One piece, 100,000 a year, must take a servo's last reduction, 3:1, and carry its arm. Stall is 0.157 N m, with 13 N sideways at the arm. Heights are from the wheel's underside.

- Driving pinion: 7 teeth, module 0.4, 25°, shifted 0.25 module, tip radius 1.87, 5.7 mm away toward -y, up to 3.9 mm.
- Thrust: a gear on the same axis ends at -0.05, 3.5 mm across.
- Cover: bushing 4.86 bore, 6.1 outside, from 3.95 to 6.2. Around it a chamber, radius 4.9, ceiling 5.2. Two stop ribs hang there down to 3.95, their faces 107° either side of +y. Travel is 180°.
- Sensor shaft: 1.5 mm brass, tip at 3.8; over its last 2 mm a flat, 0.45 from the axis, faces -y at mid-travel. It must turn without lash and take no end load.
- Arm: standard spline, 21 teeth, 4.8 mm across, from 6.3 to 9.3; central 2 × 5 mm self-tapping screw, passing 0.8 mm of arm.

The wheel has 21 teeth, 3.8 mm wide, and is moulded in acetal. Its roots see an estimated 56 MPa at stall against a yield of 65, so the margin is small.

Above the wheel, a shoulder 5.8 mm across takes an upward pull on the bushing's face. A 4.8 mm journal follows, then the spline.

The stop faces are 214° apart, so a lug of 34° leaves 180° of travel. It rises from teeth that never mesh and ends 0.15 mm under the ceiling.

The sensor's shaft enters a 1.52 mm bore that ends in a D, so the gear fits one way only. Two small ribs stand 0.1 mm into the flat's place and are crushed on assembly, which takes up the lash. The seat ends 0.3 mm beyond the shaft's tip. The 1.6 mm screw hole, 4.6 mm deep, stops 0.6 mm above it.

A ring 2.4 mm deep is cored out between hub and rim to even the walls. The hub stands on the gear below.

CAD program (build123d, mm):

```python
"""Output gear."""

from collections import namedtuple
from math import acos, cos, degrees, pi, radians, sin, tan
from build123d import *

TOWER_TOP = 26
DRAFT = 0.5
WALL, ROOT_R = 0.8, 0.25  # and the radius of inside corners
DECK_TOP = 14.4
SLIP, LEAD_IN = 0.05, 0.15  # play a side at spigots and pockets, and their chamfer
CLOSE_FIT = 0.02  # on the diameter of the seats that set the gears' centres
OUTPUT_Y, PIN_Y = 5.5, -0.2
Stage = namedtuple("Stage", "module pinion wheel centres shift pinion_tip wheel_tip")
STAGE_4 = Stage(0.4, 7, 21, OUTPUT_Y - PIN_Y, 0.25, 1.87, 4.58)
PRESSURE_ANGLE, BACKLASH, TIP_GAP = 25, 0.02, 0.05
ROOT_ROUND = 0.3  # in modules: height of the round between two teeth
END_PLAY, WHEEL_GAP = 0.05, 0.35  # at each thrust face, and between wheels that overlap
FACE_1, FACE_2, FACE_3, FACE_4 = 0.7, 1.2, 2.4, 3.8
GEAR_1_Z = DECK_TOP + 0.25
GEAR_2_Z = GEAR_1_Z + FACE_1 + WHEEL_GAP
GEAR_3_Z = GEAR_2_Z + FACE_2 + WHEEL_GAP
OUTPUT_Z = GEAR_3_Z + FACE_3 + WHEEL_GAP
SHOULDER_D, SHOULDER_H = 5.8, 0.1  # the output gear's thrust face
BUSH_D = 6.1
HUB_WALL, RIM_WALL, RING_DEPTH = 0.9, 1.05, 2.4  # the output gear is cored out between hub and rim
DIMPLE_D = 1.5
DIMPLE_H = 0.2
GATE_D = 0.6
OUTPUT_GATE_R = 3.6
LUG_OUT = 4.7
LUG_GAP = 0.15
LUG_TEETH = 2
LUG_ANGLE = LUG_TEETH * 360 / STAGE_4.wheel
SPLINE_TEETH = 21
SPLINE_D = 4.8
SPLINE_ROOT = 4.3
SPLINE_Z = 26.3
SPLINE_L = 3
ARM_SCREW_PILOT, ARM_SCREW_DEPTH = 1.6, 4.6  # for the 2 x 5 self-tapping screw that is fitted once the arm is trimmed
POT_SHAFT_D = 1.5
POT_SHAFT_TOP = 23.8
KEY_FLAT, KEY_L, KEY_ROOM = 0.45, 2, 0.3  # the flat at its tip, and the room in the output gear beyond its end and its step
CRUSH_R, CRUSH_L, CRUSH_PITCH = 0.15, 1.3, 0.6  # two ribs in the gear stand 0.1 into the flat and are crushed, which leaves no lash
ON_BASE = (Align.CENTER, Align.CENTER, Align.MIN)
HANGING = (Align.CENTER, Align.CENTER, Align.MAX)


def level(z):
    return Plane.XY.offset(z)


def drafted(outline, height, way=1):
    """The outline raised by height (lowered, if negative), its walls leaning in by the draft (out, if way is -1)."""
    z = outline.faces()[0].center().Z
    with BuildPart() as prism:
        extrude(outline, abs(height), dir=(0, 0, height))
        draft(prism.faces().filter_by(Plane.XY, reverse=True), level(z), DRAFT * way * height / abs(height))
    return prism.part


def room(outline, depth):
    """A drafted hollow with a rounded floor."""
    with BuildPart() as hollow:
        add(drafted(outline, depth))
        fillet(hollow.faces().sort_by(Axis.Z)[-1 if depth > 0 else 0].edges(), ROOT_R)
    return hollow.part


def polar(r, angle):
    return r * cos(radians(angle)), r * sin(radians(angle))


def involute(angle):
    return tan(angle) - angle


def toothed(z, module, teeth, shift, root, tip, thinner=0):
    """An involute gear's outline at height z, with round roots and a tooth on +y."""
    alpha = radians(PRESSURE_ANGLE)
    base = module * teeth / 2 * cos(alpha)
    at_base = (pi / 2 + 2 * shift * tan(alpha) - thinner / module) / teeth + involute(alpha)
    waist = root + ROOT_ROUND * module
    start = max(base, waist)
    if start - waist < 0.03:
        waist = start
    radii = [start + (tip - start) * (k / 4) ** 1.5 for k in range(5)]
    flank = [(r, degrees(at_base - involute(acos(base / r)))) for r in radii]
    foot, land, pitch = flank[0][1], flank[-1][1], 360 / teeth
    with BuildSketch(level(z)) as outline:
        with BuildLine():
            for middle in (90 + k * pitch for k in range(teeth)):
                for side in (-1, 1):
                    if waist < start:
                        Line(polar(waist, middle + side * foot), polar(start, middle + side * foot))
                    Spline(*[polar(r, middle + side * half) for r, half in flank])
                ThreePointArc(polar(tip, middle - land), polar(tip, middle), polar(tip, middle + land))
                ThreePointArc(polar(waist, middle + foot), polar(root, middle + pitch / 2), polar(waist, middle + pitch - foot))
        make_face()
    return outline.sketch


def root_radius(stage, mate_tip):
    return stage.centres - mate_tip - TIP_GAP


def wheel_outline(stage, z):
    alpha, teeth = radians(PRESSURE_ANGLE), stage.pinion + stage.wheel
    working = acos(stage.module * teeth / 2 * cos(alpha) / stage.centres)
    shift = (involute(working) - involute(alpha)) * teeth / (2 * tan(alpha)) - stage.shift
    return toothed(z, stage.module, stage.wheel, shift, root_radius(stage, stage.pinion_tip), stage.wheel_tip, BACKLASH)


def spline_outline(z, less=0):
    tooth = [(SPLINE_ROOT, -0.42), (SPLINE_D, -0.1), (SPLINE_D, 0.1), (SPLINE_ROOT, 0.42)]
    with BuildSketch(level(z)) as outline:
        Polygon(*[polar((d - less) / 2, (k + share) * 360 / SPLINE_TEETH) for k in range(SPLINE_TEETH) for d, share in tooth], align=None)
    return outline.sketch


def sector(z, inner, outer, middle, angle):
    """A part of a ring about the origin, at height z."""
    with BuildSketch(level(z)) as outline:
        Circle(outer)
        Circle(inner, mode=Mode.SUBTRACT)
        Polygon((0, 0), *[polar(2 * outer, middle + share * angle) for share in (-0.5, -0.25, 0, 0.25, 0.5)], align=None, mode=Mode.INTERSECT)
    return outline.sketch


def mouth(d, size=LEAD_IN):
    """The lead-in of a bore that opens downward at z = 0."""
    return Solid.make_cone(d / 2 + size, d / 2, size)


def gate_dimple():
    """It opens downward at z = 0, round the stub that a pin gate leaves."""
    with BuildPart() as dimple:
        Cone(DIMPLE_D / 2, (DIMPLE_D - DIMPLE_H) / 2, DIMPLE_H, align=ON_BASE)
        with Locations((0, 0, DIMPLE_H)):
            Cylinder(GATE_D / 2, DIMPLE_H - END_PLAY, align=HANGING, mode=Mode.SUBTRACT)
    return dimple.part


journal = SPLINE_Z - OUTPUT_Z
top = journal + SPLINE_L
with BuildPart() as spline:
    extrude(spline_outline(journal), SPLINE_L)
    with BuildSketch(Plane.XZ):
        Polygon((0, journal), (SPLINE_D / 2 + 0.1, journal), (SPLINE_D / 2 + 0.1, top - 0.45), (SPLINE_D / 2 - 0.35, top), (0, top), align=None)
    revolve(axis=Axis.Z, mode=Mode.INTERSECT)
with BuildPart() as gear:
    extrude(wheel_outline(STAGE_4, 0), FACE_4)
    Cylinder(SHOULDER_D / 2, FACE_4 + SHOULDER_H, align=ON_BASE)
    Cylinder(SPLINE_D / 2, journal, align=ON_BASE)
    add(spline.part)
    # The stop lug rises from the teeth that never mesh
    extrude(sector(0, BUSH_D / 2 + LUG_GAP, LUG_OUT, 90, LUG_ANGLE), TOWER_TOP - WALL - LUG_GAP - OUTPUT_Z)
    # Cored out between hub and rim; the hub stands on the second gear, which hands a push on the arm down to the deck
    with BuildSketch(mode=Mode.PRIVATE) as hollow:
        Circle(root_radius(STAGE_4, STAGE_4.pinion_tip) - RIM_WALL)
        Circle(POT_SHAFT_D / 2 + HUB_WALL, mode=Mode.SUBTRACT)
    add(room(hollow.sketch, RING_DEPTH), mode=Mode.SUBTRACT)
    with Locations((0, OUTPUT_GATE_R)):
        add(gate_dimple(), mode=Mode.SUBTRACT)
    # Seat of the potentiometer's shaft: round, then a D that clocks the wiper to the lug. No end face meets the shaft
    seat = POT_SHAFT_TOP + KEY_ROOM - OUTPUT_Z
    Cylinder((POT_SHAFT_D + CLOSE_FIT) / 2, seat, align=ON_BASE, mode=Mode.SUBTRACT)
    add(mouth(POT_SHAFT_D + CLOSE_FIT), mode=Mode.SUBTRACT)
    with Locations((0, -KEY_FLAT - SLIP, seat)):
        Box(POT_SHAFT_D, KEY_FLAT, KEY_L, align=(Align.CENTER, Align.MAX, Align.MAX))
    with BuildSketch(level(seat)):
        with Locations((0, -KEY_FLAT - SLIP)), GridLocations(CRUSH_PITCH, 0, 2, 1):
            Circle(CRUSH_R)
    extrude(amount=-CRUSH_L)
    with Locations((0, 0, top)):
        CounterSinkHole(ARM_SCREW_PILOT / 2, ARM_SCREW_PILOT / 2 + 0.2, ARM_SCREW_DEPTH, 90)

result = gear.part
```
